A posable toy robot's upper arm is a two-part shell between shoulder and elbow; this is the half that faces the body. Datum: the lift axis, which lies in the seam; sizes in mm.

- Shoulder post: 7.4 to 7.9 diameter, along the lift axis. The armour leaves 15 between its front ring and a squeezed brake washer, and its slot takes a neck of 14.4.
- Elbow axis: 37 down the arm, square to the seam.
- Elbow post of the forearm: 7.4 to 7.8 diameter. On this side the forearm leaves 7.2 from the seam, and a silicone washer of 12 × 8.5 presses at 6.9.
- The forearm's cheeks have a radius of 8.4. It bends 90° forward and must not bend backward; its inner end is 8.75 from the elbow axis.
- The outer half brings a pin of 1.8 diameter at 26 and a screw boss at 11 down the arm. The boss has a spigot of 4 diameter that stands 1 beyond the seam, and takes a 2.3 × 8 tapping screw with a head of 4.4.
- The elbow holds 13 mN·m, the shoulder 28.
- Quantity: 200,000 a year.

Both joints want broad, flat rubbing faces, so the shell ends in a round eye at the top and a flat tongue at the elbow.

The lift bore lies in the seam, and each half carries half of it, at 8.15 mm. That needs no slide in the mould. The elbow bore runs square to the seam and is drawn straight, from 7.7 mm with draft. The tongue has a radius of 8 mm and a face 6.9 mm from the seam. Close round the bore, where the washer presses, a wall of at least 1.5 mm reaches down to the seam.

A spur behind the elbow ends 8.72 mm past the axis. The forearm's end meets it when the arm is straight, which stops it bending backward.

ABS, injection moulded with 1.5 mm walls, gives a stiff shell and a clean skin. This half has the screw's well, so the head is on the side toward the body, and a 1.9 mm hole for the pin that keeps the seam flush.

Not all of it is so thin. The eye is 3.3 mm thick round its bore, which ABS still takes, but in front of the elbow bore and below it a plain tongue would be solid for 4.1 mm, out to its rim. There it would cool slowly, and the rubbing face would sink. So the tongue has a half-round groove there from the seam, 1.1 mm wide and 5.4 mm deep, midway between bore and rim, which leaves 1.5 mm on each side and under the face. Above and behind the bore, the corner between the hollows of arm and spur would be 4.5 mm thick, so it is cut off 1.5 mm from the bore.

The post round the pin's hole would be as thick. The pin needs a hole only 2.7 mm deep, and beyond that the post would be solid, 4 mm across, up to the skin, which would sink over it. So the hole goes on, 1.5 mm wide and tapering to 1.2 mm, to 1.5 mm under the skin, which leaves at least 1.2 mm round it.

The part in CadQuery (millimetres):

```python
"""Upper arm inner left."""

import math
import cadquery as cq

LIMB_WALL = 1.5
DRAFT, PIN_DRAFT = (math.tan(math.radians(a)) for a in (1.2, 1))
FAR = 45  # beyond the outside of every shell
CLEAR_D = 2.5
WELL_D = 5
WELL_BOSS_D, SPIGOT_D, SPIGOT_H, SEAT_H = 7.4, 4, 1, 2.6
DOWEL_D, DOWEL_H, DOWEL_PLAY, DOWEL_BOSS_D = 1.8, 2.2, 0.1, 3.8  # rim pins keep each seam flush; the boss is round a pin's hole
PLAY = 0.2
UPPER_L = 37
LIFT_BORE = 8.15
ELBOW_BORE = 7.7
UPPER_DOWEL = (0, 26)
ARM_NECK_D, ARM_EYE_D, ARM_EYE_W, UPPER_SCREW = 14.4, 14.8, 7.6, (0, 11, 0)
CHEEK_R = 8.4
TONGUE_R = 8
TONGUE_H = 6.9
UPPER = [(19, -7, 7, 7, 4), (21.7, -11.5, 10.3, 11.5, 3), (UPPER_L - CHEEK_R - 0.05, -11.8, 10.5, 11.8, 3)]
GUARD = [(-12, 25), (-CHEEK_R - 0.05, 25), (-CHEEK_R - 0.05, 41), (-12, 40)]
SPUR_ROOM = [(-11.6, 21.4), (-4.4, 21.4), (-4.4, 43.6), (-10, 46.3), (-11.2, 40)]
FOREARM_START = 8.5


def rect(x0, x1, y0, y1):
    return [(x0, y0), (x1, y0), (x1, y1), (x0, y1)]


def grown(outline, by):
    """The outline with each side moved outward."""
    n = len(outline)
    way = math.copysign(1, sum(outline[i - 1][0] * outline[i][1] - outline[i][0] * outline[i - 1][1] for i in range(n)))
    normals = [cq.Vector(b[1] - a[1], a[0] - b[0]).normalized() * way for a, b in zip(outline, [*outline[1:], outline[0]])]
    moves = [(normals[i - 1] + normals[i]) * (by / (1 + normals[i - 1].dot(normals[i]))) for i in range(n)]
    return [(x + m.x, y + m.y) for (x, y), m in zip(outline, moves)]


def polygon_face(points):
    return cq.Face.makeFromWires(cq.Wire.makePolygon([cq.Vector(p) for p in points], close=True))


def polyhedron(*rings):
    polygons = [rings[0], rings[-1], *([a[i - 1], a[i], b[i], b[i - 1]] for a, b in zip(rings, rings[1:]) for i in range(len(a)))]
    return cq.Solid.makeSolid(cq.Shell.makeShell([polygon_face(p) for p in polygons]))


def block(outline, root, tip, draft=DRAFT):
    """A drafted prism along Z that has this outline at its tip."""
    return polyhedron([(*p, tip) for p in outline], [(*p, root) for p in grown(outline, draft * abs(root - tip))])


def peg(at, d, root, tip):
    """A drafted round along Z that has this diameter at its tip."""
    length = abs(root - tip)
    return cq.Solid.makeCone(d / 2, d / 2 + PIN_DRAFT * length, length, cq.Vector(at[0], at[1], tip), cq.Vector(0, 0, root - tip))


def spun(profile, at):
    """A profile of (radius, z) revolved about Z."""
    return cq.Workplane("XZ", origin=(at[0], at[1], 0)).polyline(profile).close().revolve(360, (0, 0), (0, 1))


def plate(outline, top, bevel):
    """An armour plate that stands on the parting: a flat top, and a bevel (wide, deep) round it."""
    wide, deep = bevel
    edge = top - deep
    return polyhedron([(*p, top) for p in grown(outline, -wide)], [(*p, edge) for p in outline], [(*p, 0) for p in grown(outline, DRAFT * edge)])


def row_at(rows, y):
    """The row at y, on straight lines between the given rows."""
    y = min(max(y, rows[0][0]), rows[-1][0])
    k = max(i for i in range(len(rows) - 1) if rows[i][0] <= y)
    t = (y - rows[k][0]) / (rows[k + 1][0] - rows[k][0])
    return [a + (b - a) * t for a, b in zip(rows[k], rows[k + 1])]


def row_inside(rows, y, inset):
    """The row at y of the surface that lies inset under the skin."""
    near = [(row_at(rows, y + inset * math.sin(t)), inset * math.cos(t)) for t in (math.radians(a) for a in range(-90, 91, 9))]
    return (max(r[1] + back for r, back in near), min(r[2] - back for r, back in near),
            min(r[3] - back for r, back in near), row_at(rows, y)[4])


def section(poles, y, shear, steps=8):
    """A half section across Y at y: a smooth arch inside the points (x, z)."""
    spans = len(poles) - 2
    joints = [poles[0], *((a + b) * 0.5 for a, b in zip(poles[1:-2], poles[2:-1])), poles[-1]]
    parameters = [i / steps for i in range(spans * steps + 1)]
    points = []
    for u in parameters:
        k = min(int(u), spans - 1)
        t = u - k
        p = joints[k] * (1 - t) ** 2 + poles[k + 1] * (2 * t * (1 - t)) + joints[k + 1] * t ** 2
        points.append(cq.Vector(p.x, y + shear * (p.y - poles[0].y), p.y))
    return cq.Edge.makeSpline(points, parameters=parameters)


def lofted(arches):
    """The solid under a ruled skin over arches, shut by flat ends and a flat parting face."""
    pairs = list(zip(arches, arches[1:]))
    skin = [cq.Face.makeRuledSurface(a, b) for a, b in pairs]
    ends = [cq.Face.makeFromWires(cq.Wire.assembleEdges([a, cq.Edge.makeLine(a.endPoint(), a.startPoint())])) for a in (arches[0], arches[-1])]
    base = [polygon_face([a.startPoint(), a.endPoint(), b.endPoint(), b.startPoint()]) for a, b in pairs]
    return cq.Solid.makeSolid(cq.Shell.makeShell([*skin, *ends, *base]))


def facets(rows, inset=0, radius=1.2):
    """Half of a faceted body through rows (y, x0, x1, top, chamfer), with rounded creases."""
    stations = [rows[0][0] + inset, *(r[0] for r in rows[1:-1]), rows[-1][0] - inset]
    base = -0.5 if inset else 0
    arches = []
    for k, y in enumerate(stations):
        x0, x1, top, c = row_inside(rows, y, inset)
        c = max(c - 0.6 * inset, 0.5)
        corners = [cq.Vector(*p) for p in ((x0, base), (x0 + DRAFT * (top - c - base), top - c), (x0 + c + DRAFT * (top - base), top),
                                           (x1 - c - DRAFT * (top - base), top), (x1 - DRAFT * (top - c - base), top - c), (x1, base))]
        points = [corners[0]]
        for before, corner, after in zip(corners, corners[1:], corners[2:]):
            ease = [corner + (p - corner) * min(radius / (p - corner).Length, 0.3) for p in (before, after)]
            points += [ease[0], corner, ease[1]]
        arches.append(section([*points, corners[-1]], y, DRAFT * ((k == 0) - (k == len(stations) - 1))))
    return lofted(arches)


elbow, stop = (0, UPPER_L), UPPER_L + FOREARM_START + 0.22

# neck and eye: the halves above the parting face
r = ARM_NECK_D / 2
neck = cq.Workplane("XY").polyline([(0, 0.5), (-r, 0.5), (-r, UPPER[1][0]), (0, UPPER[1][0])]).close().revolve(180, (0, 0), (0, 1))
r = ARM_EYE_D / 2
eye = (
    cq.Workplane("XY")
    .polyline([(-ARM_EYE_W, 0), (0.16 - ARM_EYE_W, r - 0.4), (0.5 - ARM_EYE_W, r), (ARM_EYE_W - 0.5, r), (ARM_EYE_W - 0.16, r - 0.4), (ARM_EYE_W, 0)])
    .close()
    .revolve(180, (0, 0), (1, 0))
)

half = (
    cq.Workplane(obj=facets(UPPER))
    .union(neck)
    .union(eye)
    .union(peg(elbow, 2 * TONGUE_R, 0, TONGUE_H))
    .union(block([(-11, 26), (TONGUE_R - 0.2, 26), (TONGUE_R - 0.2, UPPER_L), (-8, stop), (-10, stop), (-11, GUARD[-1][1])], 0, TONGUE_H, PIN_DRAFT))
    .union(plate(GUARD, 11.3, bevel=(0.9, 1.5)))
)

# the room inside, less the bosses that stand in it
r, end = ARM_NECK_D / 2 - LIMB_WALL, UPPER[1][0] + 1
neck_room = cq.Workplane("XY").polyline([(0, 4.2 + LIMB_WALL), (r, 4.4 + LIMB_WALL), (r, end), (0, end)]).close().revolve(360, (0, 0), (0, 1))
room = (
    cq.Workplane(obj=facets(UPPER, LIMB_WALL))
    .union(neck_room)
    .union(block(grown(SPUR_ROOM, -LIMB_WALL), -1, TONGUE_H - LIMB_WALL))
    .union(block(rect(-7.5, TONGUE_R - 0.6 - LIMB_WALL, 23, UPPER_L - 4.6 - LIMB_WALL), -1, TONGUE_H - LIMB_WALL - 0.1))
    .cut(peg(UPPER_SCREW, WELL_BOSS_D, FAR, 0))
    .cut(cq.Workplane("XY").box(2, UPPER_SCREW[1], FAR + 9, centered=(True, False, False)).translate((0, 0, -9)))
    .cut(peg(UPPER_DOWEL, DOWEL_BOSS_D, FAR, -1))
)
half = half.cut(room)

half = half.cut(cq.Workplane("YZ").circle(LIFT_BORE / 2).extrude(10, both=True)).cut(peg(elbow, ELBOW_BORE, FAR, -1))

# against sinks in the tongue's face: a half-round groove in front of the elbow bore and below it, and a cut corner above and behind it
groove = (
    cq.Workplane(obj=peg(elbow, 2 * (TONGUE_R - LIMB_WALL), -0.5, TONGUE_H - LIMB_WALL))
    .cut(peg(elbow, ELBOW_BORE + 2 * LIMB_WALL, FAR, -1))
    .cut(block([(-9, 28), (9.3, 28), (-9, 46.3)], FAR, -1))
)
half = half.cut(groove).cut(block([(-6.5, 30), (-0.8, 30), (-6.5, 35.7)], -1, TONGUE_H - LIMB_WALL - 0.2))

# screw hole: a socket for the spigot, the clearance hole and the well for the head
socket, r = (SPIGOT_D + PLAY) / 2, CLEAR_D / 2
half = half.cut(spun([(0, -1), (socket + 0.3, -1), (socket + 0.3, 0), (socket, 0.3), (socket, SPIGOT_H), (r, SPIGOT_H), (r, SEAT_H),
                      (WELL_D / 2, SEAT_H), (WELL_D / 2 + PIN_DRAFT * FAR, FAR), (0, FAR)], UPPER_SCREW))

# hole for the rim pin, with a lead-in at its mouth
r, bottom = (DOWEL_D + DOWEL_PLAY) / 2, DOWEL_H + 0.5
half = half.cut(spun([(0, -0.1), (r + 0.4, -0.1), (r, 0.3), (r, bottom), (0, bottom)], UPPER_DOWEL))
# the pin's hole goes on, narrower, to a wall's thickness under the skin, which is 11.7 from the seam there
half = half.cut(peg(UPPER_DOWEL, 1.2, 2, 11.7 - LIMB_WALL))

result = half.mirror("XY")
```
